- Tray of a drone's slide-in battery, 37 g complete. It goes in from the tail and must not go in upside down.
- Datum: x = 0 centre line, y toward the tail, z from the ground.
- Tunnel: 33.5 mm wide, rails at z 22.35, roof at z 35.1, rising to 36.15 at the mouth, front stop at y -9.1. At its mouth the lower corners are filled at 45°, from x ±13.85 at z 22.4.
- Catch: a window in the belly skin, x ±4.6, rear edge at y 60.7. The skin lies from z 21 to 22.
- Contents: pouch cell 9 x 30 x 52 mm, its long edges rounded to 2.5 mm, on 0.8 mm tape; a socket 9 mm wide, 5.4 mm deep, at the front.
- A cover closes it at z 33.9.
- Release by thumb at about 5 N, reachable at y 69. It must hold at ten times the pack's weight, about 4 N.
- 100,000 a year.

The catch should be part of the tray, since a separate spring would be one more piece to lose. The floor itself becomes the latch: a tongue 16 mm wide and 1.4 mm thick, rooted at y 47 and running out to a ridged tab at y 69. It is free on three sides, so the mould needs no slide.

Its barb reaches down to z 21.0 and catches 1.0 mm deep in the belly skin. Lifting it clear strains the root by about 1 %, which ABS takes again and again, and needs about 5 N at the tab. A shorter tongue would be stiffer and strained more.

Both lower edges have 3 mm chamfers that match the tunnel's filled corners. Turned over, the pack's square edges meet those fillings and it stops at the mouth.

Walls are 1.0 mm. The cell has 0.7 mm above it to swell. Two short ribs back up the socket, so that plugging in does not push it onto the cell.

The part in FreeCAD (millimetres):

```python
"""Battery case."""

import math
import FreeCAD as App
import Part
from FreeCAD import Vector

WALL = 1.0
DRAFT = 1.0
RIB_DRAFT = 0.6
TAIL = 63.0
PACK_HALF, PACK_FRONT, PACK_REAR, PACK_Z, PACK_H = 16.5, -9.0, 64.5, 22.4, 11.5
PACK_TOP = PACK_Z + PACK_H
PACK_KEY = 3.0  # the pack's lower edges are chamfered, and the bay's corners filled: upside down it stops at the mouth
GRIP_END, GRIP_RIDGE = TAIL + 6, 0.8
LATCH_W = 16.0
LATCH_T = 1.4
LATCH_ROOT = 47.0
LATCH_CATCH = 60.4
BARB_W = 8.0
BARB_L = 3.7
LATCH_BARB = 1.4
PACK_SOCKET_W, PACK_SOCKET_L = 9.0, 5.5


def tan(degrees):
    return math.tan(math.radians(degrees))


def outline(x0, x1, y0, y1, r=0, inset=0.0, z=0.0):
    """A closed wire around a rectangle with corner radius r, moved inward by inset."""
    x0, x1, y0, y1 = x0 + inset, x1 - inset, y0 + inset, y1 - inset
    if not r:
        return Part.makePolygon([Vector(x, y, z) for x, y in ((x0, y0), (x1, y0), (x1, y1), (x0, y1), (x0, y0))])
    r -= inset
    turns, edges = [], []
    for x, y, start in ((x1 - r, y0 + r, -90), (x1 - r, y1 - r, 0), (x0 + r, y1 - r, 90), (x0 + r, y0 + r, 180)):
        angles = [math.radians(start + a) for a in (0, 45, 90)]
        turns.append([Vector(x + r * math.cos(a), y + r * math.sin(a), z) for a in angles])
    for turn, after in zip(turns, turns[1:] + turns[:1]):
        edges.append(Part.Arc(*turn).toShape())
        edges.append(Part.makeLine(turn[2], after[0]))
    return Part.Wire(edges)


def centred(w, h, at=(0, 0)):
    return at[0] - w / 2, at[0] + w / 2, at[1] - h / 2, at[1] + h / 2


def prism(bounds, z0, z1, draft=DRAFT, inset=0.0, lead=0.0, bevel=0.0):
    """A drafted prism that has its size at z0 and narrows toward z1. It starts lead before z0, and ends in a bevel."""
    way = math.copysign(1, z1 - z0)
    steps = [(z0 - way * lead, 0), *([(z1 - way * bevel, 0), (z1, bevel)] if bevel else [(z1, 0)])]
    wires = [outline(*bounds, inset=inset + (z - z0) * way * tan(draft) + more, z=z) for z, more in steps]
    return Part.makeLoft(wires, True, True)


def block(x0, x1, y0, y1, z0, z1):
    return Part.makeBox(x1 - x0, y1 - y0, z1 - z0, Vector(x0, y0, z0))


def along_x(corners, x0, x1):
    """A prism between x0 and x1, with corners (y, z)."""
    points = [Vector(x0, y, z) for y, z in corners]
    return Part.Face(Part.makePolygon(points + points[:1])).extrude(Vector(x1 - x0, 0, 0))


def along_y(corners, y0, y1):
    """A prism between y0 and y1, with corners (x, z)."""
    points = [Vector(x, y0, z) for x, z in corners]
    return Part.Face(Part.makePolygon(points + points[:1])).extrude(Vector(0, y1 - y0, 0))


def both_sides(solid):
    return [solid, solid.mirror(Vector(0, 0, 0), Vector(1, 0, 0))]


def pack_keys(inset=0.0):
    """What lies outside the chamfers of the pack's two lower edges."""
    x, z = PACK_HALF - PACK_KEY - inset * math.sqrt(2), PACK_Z
    return both_sides(along_y([(x - 2, z - 2), (x + 8, z - 2), (x + 8, z + 8)], PACK_FRONT - 2, GRIP_END + 2))


def pack_outline():
    return -PACK_HALF, PACK_HALF, PACK_FRONT, PACK_REAR - 1.3, 1.5


def pack_notches():
    """The case is open at the front for its socket, and at the rear, where the lid closes it over the latch."""
    floor = PACK_Z + WALL
    return [
        prism(centred(PACK_SOCKET_W + 0.1, 4, at=(0, PACK_FRONT)), floor, PACK_TOP + 2, -RIB_DRAFT),
        prism(centred(LATCH_W + 2, 8, at=(0, PACK_REAR)), floor, PACK_TOP + 2, -RIB_DRAFT),
    ]


def pack_room(wall):
    return prism(pack_outline(), PACK_TOP, PACK_Z + wall, RIB_DRAFT, inset=wall, lead=1).cut(pack_keys(wall))


floor, tongue = PACK_Z + WALL, PACK_Z + LATCH_T
case = prism(pack_outline(), PACK_TOP, PACK_Z, RIB_DRAFT, bevel=0.4).cut(pack_keys())
case = case.cut([pack_room(WALL), *pack_notches()])
case = case.fuse(both_sides(prism((1.5, 4, PACK_FRONT + PACK_SOCKET_L + 0.05, PACK_FRONT + PACK_SOCKET_L + 1.3), floor, floor + 3)))  # back up the socket
# latch: a tongue of the thickened floor, with a barb and a ridged thumb tab
case = case.fuse(along_x([(LATCH_ROOT - 6, floor), (LATCH_ROOT - 4, tongue), (LATCH_ROOT + 4, tongue), (LATCH_ROOT + 6, floor)], -LATCH_W / 2 - 3.5, LATCH_W / 2 + 3.5)).removeSplitter()
case = case.cut(both_sides(block(LATCH_W / 2, LATCH_W / 2 + 1, LATCH_ROOT, PACK_REAR, PACK_Z - 1, tongue)))
case = case.fuse(block(-LATCH_W / 2, LATCH_W / 2, LATCH_ROOT, GRIP_END, PACK_Z, tongue)).removeSplitter()
case = case.fuse(along_x([(LATCH_CATCH - BARB_L, PACK_Z), (LATCH_CATCH - 0.5, PACK_Z - LATCH_BARB), (LATCH_CATCH, PACK_Z - LATCH_BARB), (LATCH_CATCH, PACK_Z)], -BARB_W / 2, BARB_W / 2))
case = case.fuse([block(-LATCH_W / 2, LATCH_W / 2, GRIP_END - back - WALL, GRIP_END - back, PACK_Z - high, PACK_Z) for back, high in ((0, 1.5 * GRIP_RIDGE), (2.2, GRIP_RIDGE / 2))])

result = case.removeSplitter()
Part.show(result)
```
